A manipulator's forearm begins as a steel cone and goes on as a bent tube. Your piece joins the two in one straight line.

Take the cone's end face as zero. There the cone is 93 mm outside, with a spigot 84.6 mm in diameter and 8 mm long. The bent tube is 90 mm outside with a 3 mm wall, and its end lies 245 mm from zero.

About 130 kg hangs 1.29 m out from zero, measured level, and bends the joint by 1.6 kN m at the cone and 1.3 kN m where the tube leaves you. One 8 mm and three 6 mm air tubes run through, so leave no edge that could chafe them. One per machine, 150 a year, indoors.

A round joint between two round parts, with air tubes running through it, wants a full ring of metal. I turn it from thick S355 tube and weld it at both ends.

It is 285 mm long, so the bent tube enters a socket 40 mm deep, bored 90.4 mm. The socket locates the tube before welding and shares the bending with the weld. The rest of the bore is 85 mm: it takes the cone's spigot and nearly matches the tube's 84 mm inside, so the air tubes meet no large step. Its rim at the cone end is chamfered.

Outside it starts at the cone's 93 mm, where 1.6 kN m on 23.9 cm³ gives about 69 MPa. It swells to 110 mm round the socket, then falls away over the last 30 mm to a 3 mm lip, as thick as the tube it is welded to.

CAD program (CadQuery, mm):

```python
"""Root sleeve, along z. The cone's end face, zero in the brief, lies at z = 275 here."""

import cadquery as cq

NECK_D = 90
CONE_S = (14, 275)
CONE_D = (74, 93)
SLEEVE_END, SLEEVE_D, SLEEVE_BORE, SOCKET = 560, 110, 85, 40
NECK_START = SLEEVE_END - SOCKET
CHAMFER = 0.5

seat = NECK_D / 2 + 0.2

result = (
    cq.Workplane("XZ")
    .polyline([
        (SLEEVE_BORE / 2, CONE_S[1] + CHAMFER),
        (SLEEVE_BORE / 2 + CHAMFER, CONE_S[1]),
        (CONE_D[1] / 2, CONE_S[1]),
        (SLEEVE_D / 2, NECK_START - 25),
        (SLEEVE_D / 2, NECK_START + 10),
        (seat + 3, SLEEVE_END),
        (seat + CHAMFER, SLEEVE_END),
        (seat, SLEEVE_END - CHAMFER),
        (seat, NECK_START),
        (SLEEVE_BORE / 2, NECK_START),
    ])
    .close()
    .revolve(360, (0, 0, 0), (0, 1, 0))
)
```
